A crossmember joins the two legs at each end of our gantry, low down, and carries the conveyor. It has to be removable. Your part is the leg's half of that joint.

Take the joint's centre on the leg's inner face, 405 mm above the floor, as datum. The leg is 100 mm square tube with a 4 mm wall, and is closed at both ends, so nobody can reach inside. The crossmember is 100 mm square too. It ends in a plate 10 mm thick with 11 mm holes at ±32 mm across and ±68 mm up and down, for M10 x 20 screws.

The joint carries up to 450 N of conveyor weight. An emergency stop of the carriage adds a moment of up to 490 N m in the plane of leg and crossmember. Quantity: 240 a year.

With no access inside the leg, the threads must be in this part. The leg's 4 mm wall is too thin for M10, so a 12 mm plate of S235 is welded to its face. It is laser-cut to 100 x 170 mm, which matches the leg's width and covers the bolt pattern. The four M10 threads are cut right through before welding, and the plate is then coated with the leg, with its threads plugged.

An M10 x 20 screw passes the 10 mm plate and reaches 10 mm into this one. It has a full diameter of thread and stops 2 mm short of the leg's wall.

The moment gives 490 / 0.136 = 3.6 kN on a pair of screws, or 1.8 kN each. The screws lie above and below the crossmember's tube, where a key reaches them.

The part in build123d (millimetres):

```python
"""Leg flange, drawn lying flat: the origin is the joint's centre on the leg's face, y runs along the leg and z toward the crossmember."""

import math
from build123d import *

RIGHT = (1, 0, 0)
BACK = (0, 1, 0)
DOWN = (0, 0, -1)
UP = (0, 0, 1)
SIDES = (-1, 1)
PITCH = {3: 0.5, 4: 0.7, 5: 0.8, 6: 1, 8: 1.25, 10: 1.5, 12: 1.75}


def corners(a, b):
    return [(i * a / 2, j * b / 2) for i in SIDES for j in SIDES]


TUBE = 100
FLANGE_H = 170
LEG_FLANGE_T = 12
FLANGE_HOLES = corners(64, 136)
HOLES = []  # the machined holes of the pieces built so far


def at(point, z=UP, x=None):
    """A place whose own z and x axes point these ways."""
    return Plane(origin=point, z_dir=z, x_dir=x or (BACK if abs(Vector(z).X) > 0.9 else RIGHT)).location


def on(z, points):
    return [(x, y, z) for x, y in points]


def boss(points, d, height, way=UP, mode=Mode.ADD):
    with Locations(*[at(p, way) for p in points]):
        Cylinder(d / 2, height, align=(Align.CENTER, Align.CENTER, Align.MIN), mode=mode)


def pierce(points, d, depth, way=DOWN):
    boss(points, d, depth, way, Mode.SUBTRACT)


def outline(points, plane=Plane.XY):
    """A polygon; a third number is the radius of that corner."""
    turn = sum(a[0] * b[1] - b[0] * a[1] for a, b in zip(points, points[1:] + points[:1]))
    with BuildSketch(plane) as shape:
        Polygon(*[p[:2] for p in (points if turn > 0 else points[::-1])], align=None)
        for r in sorted({p[2] for p in points if len(p) > 2}):
            fillet([v for v in shape.vertices() if any(len(p) > 2 and p[2] == r and math.dist(p[:2], (v.X, v.Y)) < 0.001 for p in points)], r)
    return shape.sketch


def rounded(x, y, r, z=0):
    (x0, x1), (y0, y1) = [s if isinstance(s, tuple) else (-s / 2, s / 2) for s in (x, y)]
    return outline([(x0, y0, r), (x1, y0, r), (x1, y1, r), (x0, y1, r)], Plane.XY.offset(z))


def drill(points, d, depth, way=DOWN, blind=False, counterbore=None, countersink=None, **finish):
    pierce(points, d, depth, way)
    with Locations(*[at(p, way) for p in points]):
        if counterbore:
            Cylinder(counterbore[0] / 2, counterbore[1], align=(Align.CENTER, Align.CENTER, Align.MIN), mode=Mode.SUBTRACT)
        if countersink:
            Cone(countersink / 2, d / 2, (countersink - d) / 2, align=(Align.CENTER, Align.CENTER, Align.MIN), mode=Mode.SUBTRACT)
    HOLES.extend(dict(at=tuple(p), along=way, d=d, depth=depth, blind=blind, counterbore=counterbore, countersink=countersink, **finish) for p in points)


def tap(points, size, depth, way=DOWN, blind=False, pitch=None):
    """A thread at its major diameter; a blind one is drilled three pitches deeper."""
    pitch = pitch or PITCH[size]
    pierce(points, size, depth, way)
    drill(points, round(size - pitch + 0.01, 1), depth + 3 * pitch * blind, way, blind, tap=size, pitch=pitch, thread=depth)


with BuildPart() as flange:
    extrude(rounded(TUBE, FLANGE_H, 6), amount=LEG_FLANGE_T)
    tap(on(LEG_FLANGE_T, FLANGE_HOLES), 10, LEG_FLANGE_T)

result = flange.part
```
